The battery of a patrol vehicle sits above its motors, and is changed through an opening at the front (-x). It needs a seat, 200 a year.

Datum: the middle of four M4 pillars at x ±39, y ±66, level with their tops; mm.
1. Battery: 145 x 112 x 40 high, 1.5 kg, centred on the datum, on 3 mm of foam. It slides in blind from the front and must find its place.
2. A separate hold-down strap crosses it lengthwise. At the back, behind x 74, a tongue 24 wide and 1.5 thick hooks in with its underside 47.3 up. At the front an M4 screw from above fixes the strap at x -86.
3. In a 5 g knock the battery pushes with 74 N in any direction.
4. Room: motors 5 below, a circuit board from y 77, another tray from x 79.
5. Damp air, no direct rain.

One piece of 1.5 mm DC01, cut by laser and bent three times, makes floor, guides and back stop. Zinc plating is enough under cover.

Two side lips stand 115 mm apart, 1.5 mm wider than the battery on each side. They rise 12 mm from the underside, which overlaps the battery by 7.5 mm above its foam. Each is 54 long and fits between the ears that reach out to the pillars, so no ear interrupts a bend. The front has no wall, and the battery slides straight in.

The back is 50 wide, with its face at x 74, and stops the battery after 1.5 mm of play. A slot 25 x 3 takes the strap's tongue, with 5 mm of metal above it. Half of an upward 74 N knock pulls there, only 37 N.

At the front a 40 mm wide tongue runs out to x -93 and carries a press-in M4 nut. The screw is therefore in front of the battery, within reach of the opening.

The model, in CadQuery:

```python
"""Battery tray."""

import cadquery as cq

SHEET, BEND_R = 1.5, 1.5
CLEAR = {2: 2.4, 2.5: 2.7, 3: 3.4, 4: 4.5, 5: 5.5}  # clearance holes
CLINCH = {3: (4.2, 6.3, 1.5), 4: (5.4, 7.9, 2)}  # hole, body, height
BATTERY = (145, 112, 40)
BATTERY_PLAY = 1.5
BATTERY_POSTS, EAR_W, LIP_L, LIP_H, BACK_W, BACK_WEB, TAB_CORNER = (78, 132), 16, 54, 12, 50, 5, 4  # battery tray
FOAM_T = 3
STRAP_FOAM_T = 4
STRAP_SQUEEZE = 1.2
STRAP_W = 40
STRAP_TIP_X = -93
STRAP_SCREW_X = -86
HOOK_SLOT = (25, 3)
BATTERY_H = SHEET + FOAM_T  # this and the next from the tray's underside
STRAP_H = BATTERY_H + BATTERY[2] + STRAP_FOAM_T - STRAP_SQUEEZE

LIP_Y, LEG_X = BATTERY[1] / 2 + BATTERY_PLAY + SHEET, BATTERY[0] / 2 + BATTERY_PLAY
BACK_H = STRAP_H + SHEET + BACK_WEB


def rounded_plate(length, width, x=0):
    """A flat piece of sheet with rounded corners, centred on x."""
    return (
        cq.Workplane("XY")
        .box(length, width, SHEET, centered=(True, True, False))
        .edges("|Z")
        .fillet(TAB_CORNER)
        .translate((x, 0, 0))
    )


def battery_tray_floor():
    """What stays flat: it ends short of the bends, and has four ears for the pillars and a tongue for the strap."""
    short = BEND_R + 2 * SHEET
    return (
        rounded_plate(2 * (LEG_X + SHEET - short), 2 * (LIP_Y - short))
        .union(rounded_plate(EAR_W, BATTERY_POSTS[1] + EAR_W, -BATTERY_POSTS[0] / 2))
        .union(rounded_plate(EAR_W, BATTERY_POSTS[1] + EAR_W, BATTERY_POSTS[0] / 2))
        .union(rounded_plate(-STRAP_TIP_X, STRAP_W, STRAP_TIP_X / 2))
        .cut(cq.Workplane("XY").rarray(*BATTERY_POSTS, 2, 2).circle(CLEAR[4] / 2).extrude(SHEET))
        .cut(cq.Workplane("XY").center(STRAP_SCREW_X, 0).circle(CLINCH[4][0] / 2).extrude(SHEET))
    )


# side lips
lips_inside = (
    cq.Workplane("XY", origin=(0, 0, SHEET))
    .box(LIP_L, 2 * (LIP_Y - SHEET), LIP_H, centered=(True, True, False))
    .edges("|X and <Z")
    .fillet(BEND_R)
)
lips = (
    cq.Workplane("XY")
    .box(LIP_L, 2 * LIP_Y, LIP_H, centered=(True, True, False))
    .edges("|X and <Z")
    .fillet(BEND_R + SHEET)
    .cut(lips_inside)
    .edges("|Y and >Z")
    .fillet(TAB_CORNER)
)

# back leg, with the slot for the strap's hook
back_inside = (
    cq.Workplane("XY", origin=(0, 0, SHEET))
    .box(LEG_X, BACK_W, BACK_H, centered=(False, True, False))
    .edges("|Y and >X and <Z")
    .fillet(BEND_R)
)
hook_slot = cq.Workplane("XY", origin=(LEG_X, 0, STRAP_H + SHEET - HOOK_SLOT[1] / 2)).box(4 * SHEET, *HOOK_SLOT)
back = (
    cq.Workplane("XY")
    .box(LEG_X + SHEET, BACK_W, BACK_H, centered=(False, True, False))
    .edges("|Y and >X and <Z")
    .fillet(BEND_R + SHEET)
    .cut(back_inside)
    .edges("|X and >Z")
    .fillet(TAB_CORNER)
    .cut(hook_slot)
)

result = battery_tray_floor().union(lips).union(back)
```
